Inside the top of a cart's aluminium body wall, a ledge must carry the deck's foam seal. It also has to place the separate deck frame, which is lowered in from above, pushed forward and to the right, and then bolted down.

Datum: the body's middle; x forward, y left.

- Inside the wall: 700 x 466 mm, corners R33, ends bowed at R998 beside a flat 120 mm.
- The seal is 8 mm wide and starts 1 mm from the wall.
- In its final place the frame has side rails with outer faces at y = ±215, from x = -315 to 315.
- At the front the frame has a plate level with the ledge's top. Its edge is at x = 333, with a tongue 134 mm wide out to x = 344. The seal runs on across the plate, round a pad that covers the tongue; in front of the pad it is 5 mm wide.
- The thin wall needs help to keep its shape.
- The deck's load goes into the frame, not into this ledge.
- 300 needed yearly.

The seal wants a flat, unbroken land, and the frame wants three firm contacts. One flat ring gives both. It is laser-cut from 2 mm 5052 aluminium and welded to the wall from below, so that no bead lies under the seal. It holds the wall to its outline.

The ring is 13 mm wide. That carries the 8 mm seal with 4 mm to spare inside, and leaves 5 mm beside the rails, but only 2.9 mm at their ends, where the ring's corners come in. So the frame can be lowered in 1.5 mm to the left and 1.5 mm back, with 0.9 mm still clear at the left rail's rear end, before it is pushed home.

Two noses, 20 mm long and 400 mm apart, reach in to y = -215 and meet the right rail. A notch in the front ends at x = 344 and meets the tongue. Two contacts at the side and one in front fix the frame's place and its angle.

The notch is 140 mm wide, 3 mm more than the tongue on each side, so it never steers the frame sideways. In front of it 6 mm of the ring remain, which keeps the ring closed and carries the 5 mm of seal there.

The model, in build123d:

```python
"""Deck sill. It holds the wall's upper edge to shape and carries the seal; two noses and its front notch place the deck's frame."""

from math import cos, radians, sin
from build123d import *

LENGTH, WIDTH = 704, 470
CORNER_R = 35
BOW_R, BOW_ANGLE, BOW_FLAT = 1000, 8, 60  # both ends are bowed beside a flat middle
SKIN = 2  # thickness of the wall, and of this ring
RAIL = 30
RAIL_Y = 200
SILL_W, SILL_PLAY = 15, 3
NOSE_L, NOSE_PITCH = 20, 400
MAST_X = 300
FOOT_PAD = (88, 134)  # outline of the tongue and of the pad on it, about MAST_X


def grid(size, centre=(0, 0)):
    """The four corners of a hole pattern."""
    return [(centre[0] + i * size[0] / 2, centre[1] + j * size[1] / 2) for i in (-1, 1) for j in (-1, 1)]


def pair(pitch):
    return [(-pitch / 2, 0), (pitch / 2, 0)]


def plan(inset=0):
    """The body's outline from above."""
    a, corner_y = radians(BOW_ANGLE), WIDTH / 2 - CORNER_R
    out, along = Vector(cos(a), sin(a)), Vector(-sin(a), cos(a))
    bow = Vector(LENGTH / 2 - BOW_R, BOW_FLAT)
    straight = (corner_y - BOW_FLAT - (BOW_R - CORNER_R) * sin(a)) / cos(a)
    corner = bow + out * (BOW_R - CORNER_R) + along * straight
    quarter = [Vector(LENGTH / 2 - inset, BOW_FLAT), bow + out * (BOW_R - inset), corner + out * (CORNER_R - inset), corner + Vector(0, CORNER_R - inset)]
    with BuildSketch() as outline:
        with BuildLine():
            for i, j in grid((2, 2)):
                p = [(i * v.X, j * v.Y) for v in quarter]
                RadiusArc(p[0], p[1], -i * j * (BOW_R - inset))
                Line(p[1], p[2])
                RadiusArc(p[2], p[3], -i * j * (CORNER_R - inset))
                if i == j:
                    Line(p[0], (p[0][0], -p[0][1]))
                    Line(p[3], (-p[3][0], p[3][1]))
        make_face()
    return outline.sketch


with BuildPart() as sill:
    with BuildSketch():
        add(plan(SKIN))
        add(plan(SILL_W), mode=Mode.SUBTRACT)
        with Locations((MAST_X, 0)):
            RectangleRounded(FOOT_PAD[0], FOOT_PAD[1] + 2 * SILL_PLAY, SILL_PLAY, mode=Mode.SUBTRACT)
        with Locations((0, -RAIL_Y - RAIL / 2)), Locations(pair(NOSE_PITCH)):
            RectangleRounded(NOSE_L, SILL_W, SILL_PLAY, align=(Align.CENTER, Align.MAX))
    extrude(amount=SKIN, dir=(0, 0, 1))

result = sill.part
```
